The back of our tube loader has to come off for service, let out the heat of a stepper motor and one board, and hold the connections. Datum: x from the loader's middle, z from the bench. The loader is 214 mm wide. Its base plate ends at z 7 and its sides at z 420. Each side has a flange with M4 nuts at x ±94, z 30 and 400. Above the sides sits a lid whose rear wall hangs 2.5 mm behind the face of those flanges; it needs M3 threads at x ±30, z 425, and its roof is at z 430 there. Three M10 x 1 bulkhead unions with 16 mm nuts go near the bottom, at z 35 and x 0, -30 and -60, and a nine-pole D-sub socket at x 55, z 370. Solvent may splash it. We need 150 a year.

Everything here can be done in a flat sheet, so there are no bends: 2 mm 5052, laser-cut, deburred and powder coated.

The panel covers the full 214 mm from the base plate to z 420 and fixes to the side flanges with four M4 screws through 4.5 mm holes. In the middle an 80 mm wide tab goes on up to z 429.8, just under the lid's roof. It has two 4.2 mm holes for M3 clinch nuts, so the lid is screwed on from behind without a bracket.

Heat leaves through two groups of twelve slots, at z 110 and 300: cool air enters low and warm air leaves high. Each slot is 40 x 4 mm, too narrow for a finger, and together they open about 3,760 mm².

The unions have 10.3 mm holes, and the D-sub cut-out is 20.5 x 11.4 mm with room for its two screw posts.

CAD program (CadQuery, mm):

```python
"""Loader rear panel."""

import cadquery as cq

SIDES = (-1, 1)

SHEET = 2
CLEAR = {2: 2.4, 3: 3.4, 4: 4.5, 5: 5.5}
CLINCH_HOLE = {3: 4.2, 4: 5.4}
UNION_D = 10
LOADER_W, LOADER_BACK, LOADER_TOP = 214, 115, 420
STICK_FOOT_H, BASE_T = 3, 4
BASE_TOP = STICK_FOOT_H + BASE_T
DSUB_CUT = (20.5, 11.4)
DSUB_PITCH = 25

VENT_SLOT, VENT_PITCH = (40, 4), (52, 10)
LOADER_REAR_SCREWS = [(side * (LOADER_W / 2 - 13), z) for side in SIDES for z in (30, 400)]
LID_REAR_SCREWS = [(side * 30, LOADER_TOP + 5) for side in SIDES]
LOADER_UNIONS = [(x, 35) for x in (-60, -30, 0)]  # gas, solvent, resin
LOADER_SOCKET = (55, 370)


def vents(y, z, columns):
    return (
        cq.Workplane("XZ", origin=(0, y, z))
        .rarray(*VENT_PITCH, columns, 4)
        .slot2D(*VENT_SLOT)
        .extrude(SHEET)
    )


half, tab, top = LOADER_W / 2, 40, LOADER_TOP + 9.8
panel = (
    cq.Workplane("XZ", origin=(0, LOADER_BACK, 0))
    .polyline([
        (-half, BASE_TOP), (half, BASE_TOP), (half, LOADER_TOP), (tab, LOADER_TOP),
        (tab, top), (-tab, top), (-tab, LOADER_TOP), (-half, LOADER_TOP),
    ])
    .close()
    .extrude(SHEET)
    .edges("|Y")
    .fillet(2)
)

for z in (110, 300):
    panel = panel.cut(vents(LOADER_BACK, z, 3))

panel = (
    panel
    .pushPoints(LOADER_REAR_SCREWS).circle(CLEAR[4] / 2).cutBlind(SHEET)
    .pushPoints(LID_REAR_SCREWS).circle(CLINCH_HOLE[3] / 2).cutBlind(SHEET)
    .pushPoints(LOADER_UNIONS).circle((UNION_D + 0.3) / 2).cutBlind(SHEET)
    .pushPoints([LOADER_SOCKET]).rect(*DSUB_CUT).cutBlind(SHEET)
    .pushPoints([LOADER_SOCKET]).slot2D(DSUB_PITCH + 3.2, 3.2).cutBlind(SHEET)
)

result = panel
```
